This part carries a prosthetic thumb and swings it across the palm, from -2 to 98 degrees, on a 6 mm steel shaft; 20 are needed a year, for dry rooms. From the shaft's middle, with z along the shaft and y out of the palm, it runs between shimmed bush flanges at z = -13 and 16, in a pocket of 9 mm radius, which a block at y = -7.5 narrows below z = 1, and takes its torque of up to 1.5 N m from a 2 mm cross pin at z = 8.6. A fixed block between -100 and -70 degrees from x, from z = 11.5 up and from 5.8 mm radius outward, must stop it. At 0 degrees the thumb points from its knuckle at (-36.6, -7.5, 21.1) along (-0.75, -0.05, 0.66), with its hinge pin along (0.57, -0.57, 0.60); its base begins 21 mm below the knuckle as an oval of 30 by 31 mm, with a socket of 14.2 by 13.2 mm, about 7 mm deep, crossed by two M2 screws along the pin. From the knuckle, with x along the pin and z along the thumb, the socket spans x = -9 to 5.2 and y = -5.1 to 8.1 and ends at z = -12.5, over a mouth that slopes from z = -21.3 to -18 as y rises, and the screws lie at y = -2.2, z = -16 and at y = 4.5, z = -15.8. A 0.6 mm tendon and a 6 by 2.8 mm plug must pass from thumb to shaft.

The shape is an angled neck with two slanting passages, wanted twenty times a year, so it is sintered in PA12; the shaft bore and the cross hole are then reamed.

The hub is 28.35 mm long, which leaves room for a 0.3 mm shim at each end. It is split into a 14 mm foot and a 17 mm head. The gap between them, from z = -5 to 6, lets tendon and lead reach the shaft. The foot is the smaller, to clear the block at y = -7.5. The head holds the cross pin: 1.5 N m on two arms of about 5.5 mm gives 136 N on 10 mm² of nylon, or 14 MPa.

A notch of 130 degrees in the head, less the 30 degree block, leaves the 100 degrees of swing. The tendon's hole widens from 2.4 to 4 mm toward the shaft, in at least 1 mm of wall below the tenon. In the tenon it is open through the side, and the socket's wall closes it there. The plug has a 7.6 by 3.2 mm slot. A 14 by 13 mm tenon fills the thumb's socket, with two holes for brass inserts in its side.

CAD program (CadQuery, mm):

```python
"""Thumb swivel. The hub on the opposition shaft, with the neck and stub that carry the thumb's base."""

import math
import cadquery as cq

PLAY = 0.3  # between printed faces that move past each other
LEAD_IN = 0.3
FAR = 60  # reach of a cut that runs right through
TENDON_X = 1
DOWEL_D = 1.5
THUMB_BASE_DOWEL = (6.7, -9.5)
TRUNK_DUCT = (-3.1, -3.6, 2.6)
PLUG_WAY = (7.6, 3.2)
THUMB_AT, THUMB_TURNS = (-60.5, 0, 73), (-177, 67.5, 144)
THUMB_DOME_ROWS = ((-21, 15, 15.4, -2.4, -4, 0.25), (-15.5, 15.8, 15.9, -1, -2.2, 0.25), (-10, 15.2, 15, 0, -0.6, 0.25))
SWIVEL_ROWS = ((-38, 8, 8, -3, 3.5, 0.25), (-28, 13, 13.6, -3, -2, 0.25), (-21, 14.4, 14.8, -2.4, -4, 0.25))
SWIVEL_TENON = ((-9, 5), (-5, 8), -12.8)
SWIVEL_SCREWS = ((-2.2, -16), (4.5, -15.8))
SWIVEL_INSERT_DEPTH, TENON_NOTCH = 6, 2.5  # the rear insert's hole runs on into the plug's way, which is open through the tenon's side at its mouth
TENDON_WAY, TENDON_WALL = (2.4, 4), 1  # through the swivel: its diameters at the thumb and at the shaft, and the least wall round it below the tenon
SWIVEL_AT, SWIVEL_LEAN = (-19, 7.5, 65), 19  # it leans toward the thumb, which turns as it swings, until its pad closes on the fingers' pads
OPPOSITION_STOPS = (-2, 98)
HUB_R, HUB_FOOT_R, HUB_GAP, NECK = 8.5, 7, (-5, 6), ((-15, -4.5), (-6, 6.5), (-10, 12))  # tendon and lead pass the shaft in the hub's gap
ARMS = (-14, 17)
POCKET_LIP = -9
STOP_Z, STOP_R, STOP_BLOCK = 11.5, 5.5, (-100, -70)  # a fixed block stands in a notch of the hub: the block's foot, the notch's inner radius and the block's angles
LEAD_MOUTH = (-4.5, -3.8, 1)
THUMB_LEAD_X = -2  # where the lead leaves the thumb's base
THUMB_SHAFT_D = 6
CROSS_PIN_D = 2
SWIVEL_PIN_Z = 8.6
FLANGE_T = 1
SHIM_T, END_PLAY = 0.3, 0.05  # the shims are picked to leave this play, and to hold the worm wheel on the shaft level with its worm
INSERT_HOLE = {1.6: 2.6, 2: 3}
TENDON_D = 0.6


def turn(axis, angle):
    return cq.Location(cq.Vector(0, 0, 0), cq.Vector(*axis), angle)


THUMB_BASE_FRAME = (
    cq.Location(cq.Vector(*THUMB_AT))
    * turn((0, 0, 1), THUMB_TURNS[0])
    * turn((0, 1, 0), THUMB_TURNS[1])
    * turn((0, 0, 1), THUMB_TURNS[2])
)
ON_DOWEL, ON_SHAFT = ((d + TENDON_D) / 2 for d in (DOWEL_D, THUMB_SHAFT_D))
SWIVEL_FRAME = cq.Location(cq.Vector(*SWIVEL_AT)) * turn((0, 1, 0), -SWIVEL_LEAN)
ON_SWIVEL = SWIVEL_FRAME.inverse * THUMB_BASE_FRAME  # the thumb's base, seen from its swivel
HUB_Z = ARMS[0] + FLANGE_T + SHIM_T, ARMS[1] - FLANGE_T - SHIM_T - END_PLAY


def seen(x, y, z):
    """A point of the thumb's base, seen from its swivel."""
    return cq.Vector(*(ON_SWIVEL * cq.Location(cq.Vector(x, y, z))).toTuple()[0])


THUMB_TENDON_EXIT = seen(TENDON_X, THUMB_BASE_DOWEL[0] - ON_DOWEL, THUMB_BASE_DOWEL[1])
THUMB_LEAD_EXIT = seen(THUMB_LEAD_X, TRUNK_DUCT[1], SWIVEL_TENON[2] + 1)
TENDON_MOUTH = cq.Vector(0, ON_SHAFT, HUB_GAP[1] - 2.5)


def rod(d, a, b):
    """A round bar from point a to point b."""
    a, b = cq.Vector(a), cq.Vector(b)
    return cq.Solid.makeCylinder(d / 2, (b - a).Length, a, b - a)


def block(xs, ys, zs):
    """A box between pairs of x, y and z."""
    return cq.Workplane("XY", origin=(xs[0], ys[0], zs[0])).box(
        xs[1] - xs[0], ys[1] - ys[0], zs[1] - zs[0], centered=False
    )


def taper(d0, d1, a, b):
    """A cone from point a to point b."""
    a, b = cq.Vector(a), cq.Vector(b)
    return cq.Solid.makeCone(d0 / 2, d1 / 2, (b - a).Length, a, b - a)


def plug_way(a, b, wide, size=PLUG_WAY):
    """A slot from point a to point b, which lies with its width along wide as nearly as it can."""
    run = b - a
    along = run.normalized()
    plane = cq.Plane(origin=a, xDir=wide - along * wide.dot(along), normal=along)
    section = cq.Sketch().rect(*size).vertices().fillet(0.6)
    return cq.Workplane(plane).placeSketch(section).extrude(run.Length)


def sector(r0, r1, a0, a1, z, height):
    """A part of a ring, between two radii and two angles."""
    def polar(r, a):
        return r * math.cos(math.radians(a)), r * math.sin(math.radians(a))

    middle = (a0 + a1) / 2
    return (
        cq.Workplane("XY", origin=(0, 0, z))
        .moveTo(*polar(r0, a0))
        .lineTo(*polar(r1, a0))
        .threePointArc(polar(r1, middle), polar(r1, a1))
        .lineTo(*polar(r0, a1))
        .threePointArc(polar(r0, middle), polar(r0, a0))
        .close()
        .extrude(height)
    )


def lofted_skin(rows):
    """An oval link's skin."""
    sections = []
    for z, width, depth, x, y, slope in rows:
        points = [
            cq.Vector(x + width * math.sin(t), y - depth * math.cos(t), z - slope * depth * math.cos(t))
            for t in (math.tau * k / 12 for k in range(12))
        ]
        edge = cq.Edge.makeSpline(points, periodic=True, parameters=list(range(13)))
        sections.append(cq.Wire.assembleEdges([edge]))
    return cq.Solid.makeLoft(sections)


(z0, z1), (first, last), (face_z, _, _, _, face_y, slope) = HUB_Z, OPPOSITION_STOPS, SWIVEL_ROWS[-1]
(tenon_x, _), (tenon_y, _), top = SWIVEL_TENON

# the wall round the tendon's way, up to the thumb's face, and the stub
face = ON_SWIVEL * cq.Location(cq.Vector(0, face_y, face_z)) * turn((1, 0, 0), math.degrees(math.atan(slope)))
swivel = (
    cq.Workplane(obj=taper(*(d + 2 * TENDON_WALL for d in TENDON_WAY), THUMB_TENDON_EXIT, TENDON_MOUTH))
    .cut(block((-FAR, FAR), (-FAR, FAR), (-PLAY, FAR)).val().moved(face))
    .union(lofted_skin(SWIVEL_ROWS).moved(ON_SWIVEL))
    .intersect(block((-FAR, POCKET_LIP - 0.5), (-FAR, FAR), (z0, FAR)))
)

# hub, neck and tenon
for r, low, high in ((HUB_FOOT_R, z0, HUB_GAP[0]), (HUB_R, HUB_GAP[1], z1)):
    hub = cq.Workplane("XY", origin=(0, 0, low)).circle(r).extrude(high - low)
    swivel = swivel.union(hub.edges("%CIRCLE").chamfer(0.5))
swivel = swivel.union(block(*NECK).edges("|Z").fillet(1.5))
tenon = block(*SWIVEL_TENON[:2], (THUMB_DOME_ROWS[0][0] - 3, top)).faces(">Z").edges().chamfer(0.6)
swivel = swivel.union(tenon.val().moved(ON_SWIVEL))

# insert holes
for at in SWIVEL_SCREWS:
    hole = rod(INSERT_HOLE[2], (tenon_x, *at), (tenon_x + SWIVEL_INSERT_DEPTH, *at))
    swivel = swivel.cut(hole.moved(ON_SWIVEL))

# ways of the tendon and the lead
swivel = swivel.cut(taper(*TENDON_WAY, THUMB_TENDON_EXIT, TENDON_MOUTH))
lead_mouth = cq.Vector(*LEAD_MOUTH)
out = (lead_mouth - THUMB_LEAD_EXIT).normalized()
swivel = swivel.cut(plug_way(THUMB_LEAD_EXIT - out * 3, lead_mouth + out * 1.5, seen(1, 0, 0) - seen(0, 0, 0)))
notch = block(
    (THUMB_LEAD_X - PLUG_WAY[0] / 2, THUMB_LEAD_X + PLUG_WAY[0] / 2),
    (tenon_y - 1, TRUNK_DUCT[1]),
    (top - TENON_NOTCH, top),
)
swivel = swivel.cut(notch.val().moved(ON_SWIVEL))

# stop notch, shaft bore with its lead-in, and cross pin
swivel = (
    swivel.cut(sector(STOP_R, HUB_R + 1, STOP_BLOCK[0] + first, STOP_BLOCK[1] + last, STOP_Z - PLAY, FAR))
    .cut(rod(THUMB_SHAFT_D, (0, 0, z0), (0, 0, z1)))
    .cut(taper(THUMB_SHAFT_D + 2 * LEAD_IN, THUMB_SHAFT_D, (0, 0, z0), (0, 0, z0 + LEAD_IN)))
    .cut(rod(CROSS_PIN_D, (0, -HUB_R - 1, SWIVEL_PIN_Z), (0, HUB_R + 1, SWIVEL_PIN_Z)))
)

result = swivel
```
